Three computers and two battery connectors share one upright partition in a robot's chest, 200 a year. Coordinates run from the waist centre, X left, Y back, Z up. The computers, each 56 mm wide, 120 mm high and 0.65 kg, bear on the partition's front at Y −16, centred at X −60, 0 and 60, Z 186, with M3 screws 66 mm above and below centre. The connectors' rounded noses, 36 by 13 mm, float through it at X ±61, Z 100, with M3 screws 24 mm to each side; pushing a battery home may load one with 150 N. The torso's sides stand at X ±112 and offer M3 holes at Y −13, Z 105 and 245. Batteries begin at Y −2, and a shelf lies at Z 268.

Everything here is screwed to one flat face, so the partition is a plate, 224 by 174 mm, milled from 6061-T6 and anodised.

Its thickness comes from the ends, where M3 screws from the torso's sides run into the edge: 6 mm leaves 1.5 mm of metal on each side of the thread. It also leaves 8 mm free before the batteries.

Behind each computer is a window of 44 by 108 mm. The computer still bears on a rim 6 mm wide all round, and bars 16 mm wide remain between the windows. The lower strip stays 46 mm high because it takes the push on the connectors: 150 N at X 61 bends it with about 6 N m, or 34 MPa where a connector's slot and a computer's screw hole weaken it.

Those slots are 0.5 mm larger all round than the noses, so that the connectors can float. Threads for computers and connectors go right through, and the end holes are drilled in a jig.

The model, in build123d:

```python
"""Torso wall."""

import math
from dataclasses import dataclass, replace
from build123d import *

LEFT = (1, 0, 0)
BACK = (0, 1, 0)
FORE = (0, -1, 0)
DOWN = (0, 0, -1)
PITCH = {2: 0.4, 2.5: 0.45, 3: 0.5, 4: 0.7, 5: 0.8, 6: 1, 8: 1.25, 10: 1.5}


@dataclass(frozen=True)
class Screws:
    """Like screws: their heads bear at the seats and look along out, and they pass through grip before their thread begins.

    Every thread in metal gets medium thread locker.
    """

    size: float
    length: float
    out: tuple
    seats: tuple
    grip: float
    sunk: bool = False
    coarse: bool = False

    @property
    def piece(self):
        return f"{'Countersunk' if self.sunk else 'Cap'} screw M{self.size:g}x{self.length:g}"

    def on(self, plane):
        seats = tuple(tuple(plane.from_local_coords(s)) for s in self.seats)
        return replace(self, seats=seats, out=tuple(plane.from_local_coords(self.out) - plane.origin))


def station(origin, rear, socket):
    return Plane(origin=origin, z_dir=rear, x_dir=socket)


FLOOR_Z = 30
SIDE_X = 112
SIDE_T = 8
WALL_Y = -16  # front of the wall between computers and packs
SIDE_OUT = SIDE_X + SIDE_T
WALL_SCREWS = Screws(3, 16, LEFT, tuple((SIDE_OUT, WALL_Y + 3, z) for z in (105, 245)), SIDE_T, True)
PACK_X = 61
DOCK, DOCK_RISE = (36, 13), 70  # the nose of a pack's dock, and its height over the floor
DOCK_SEAT = station((PACK_X, WALL_Y, FLOOR_Z + DOCK_RISE), BACK, LEFT)
DOCK_SCREWS = Screws(3, 8, DOWN, ((-24, 0, -2), (24, 0, -2)), 2)
COMPUTER_X, COMPUTER_Z = (-60, 0, 60), 186
COMPUTER_SCREWS = Screws(3, 8, FORE, tuple((x, WALL_Y - 2, COMPUTER_Z + z) for x in COMPUTER_X for z in (-66, 66)), 2)


def block(u0, u1, v0, v1, r=0):
    return outline((u0, v0, r), (u1, v0, r), (u1, v1, r), (u0, v1, r))


def outline(*corners, bevel=False):
    """A polygon; a corner's third number is its radius, or its chamfer."""
    ends = []
    for k, corner in enumerate(corners):
        here, size = Vector(corner[:2]), corner[2] if len(corner) > 2 else 0
        back, on = ((Vector(corners[i % len(corners)][:2]) - here).normalized() for i in (k - 1, k + 1))
        reach = size if bevel else size / math.tan(math.radians(back.get_angle(on)) / 2)
        ends.append((here + back * reach, here + on * reach, -back))
    with BuildSketch() as sketch:
        with BuildLine():
            for (a, b, way), (c, _, _) in zip(ends, ends[1:] + ends[:1]):
                if (b - a).length > 1e-6:
                    Line(a, b) if bevel else TangentArc(a, b, tangent=way)
                if (c - b).length > 1e-6:
                    Line(b, c)
        make_face()
    return sketch.sketch


def belt(*wheels):
    """The outline of a belt that runs anticlockwise round circles (u, v, r); a negative radius presses it in."""
    spans = []
    for (u0, v0, r0), (u1, v1, r1) in zip(wheels, wheels[1:] + wheels[:1]):
        angle = math.atan2(v1 - v0, u1 - u0) - math.asin((r1 - r0) / math.hypot(u1 - u0, v1 - v0))
        out = Vector(math.sin(angle), -math.cos(angle))
        spans.append((Vector(u0, v0) + out * r0, Vector(u1, v1) + out * r1))
    with BuildSketch() as sketch:
        with BuildLine():
            for (a, b), (c, _) in zip(spans, spans[1:] + spans[:1]):
                Line(a, b)
                if (c - b).length > 1e-6:
                    TangentArc(b, c, tangent=b - a)
        make_face()
    return sketch.sketch


def slot(a, b, width):
    return belt((*a, width / 2), (*b, width / 2))


SKETCH_PLANES = {"x": Plane.YZ, "y": Plane.XZ, "z": Plane.XY}


def pad(along, a, b, sketch, mode=Mode.ADD):
    """Extrudes a sketch from a to b along an axis (the sketch is in the other two, in their order) or along a plane's normal."""
    plane = SKETCH_PLANES[along] if isinstance(along, str) else along
    way = -plane.z_dir if isinstance(along, str) and along == "y" else plane.z_dir
    return extrude(Pos(way * a) * (plane * sketch), amount=b - a, dir=way, mode=mode)


def cut(along, a, b, sketch):
    return pad(along, a, b, sketch, Mode.SUBTRACT)


def turned(*profile, at=Plane.XY, mode=Mode.ADD):
    """Revolves a profile of (diameter, z, chamfer) about the plane's normal."""
    sketch = outline(*((p[0] / 2, *p[1:]) for p in profile), bevel=True)
    return revolve(at * (Plane.XZ * sketch), Axis(at.origin, at.z_dir), mode=mode)


def at_seats(screws, *profile, mode=Mode.SUBTRACT):
    tool = turned(*profile, mode=Mode.PRIVATE)
    return add([Plane(origin=s, z_dir=screws.out) * tool for s in screws.seats], mode=mode)


def tapped(screws, through=0):
    """Tapped holes: through so much metal, or blind with room for the tap."""
    d, p, top = screws.size, PITCH[screws.size], 0.3 - screws.grip
    if through:
        at_seats(screws, (0, -screws.grip - through), (d, -screws.grip - through), (d, top), (0, top))
    else:
        end, core = -screws.length - math.ceil(2 * p), round(d - p, 1)
        at_seats(screws, (0, end - 2 * p - 0.3 * core), (core, end - 2 * p), (core, end), (d, end), (d, top), (0, top))


def both_sides(screws):
    return screws, replace(screws, out=(-screws.out[0], *screws.out[1:]), seats=tuple((-x, y, z) for x, y, z in screws.seats))


def dock_nose(play):
    half = (DOCK[0] - DOCK[1]) / 2
    return slot((-half, 0), (half, 0), DOCK[1] + 2 * play)


with BuildPart() as part:
    pad("y", WALL_Y, WALL_Y + 6, block(-SIDE_X, SIDE_X, 86, 260))
    for x in (-PACK_X, PACK_X):
        cut("y", WALL_Y, WALL_Y + 6, Pos(x, FLOOR_Z + DOCK_RISE) * dock_nose(0.5))
    for screws in both_sides(DOCK_SCREWS.on(DOCK_SEAT)):
        tapped(screws, through=6)
    for x in COMPUTER_X:
        cut("y", WALL_Y, WALL_Y + 6, block(x - 22, x + 22, COMPUTER_Z - 54, COMPUTER_Z + 54, 9))
    tapped(COMPUTER_SCREWS, through=6)
    for screws in both_sides(WALL_SCREWS):
        tapped(screws)

result = part.part
```
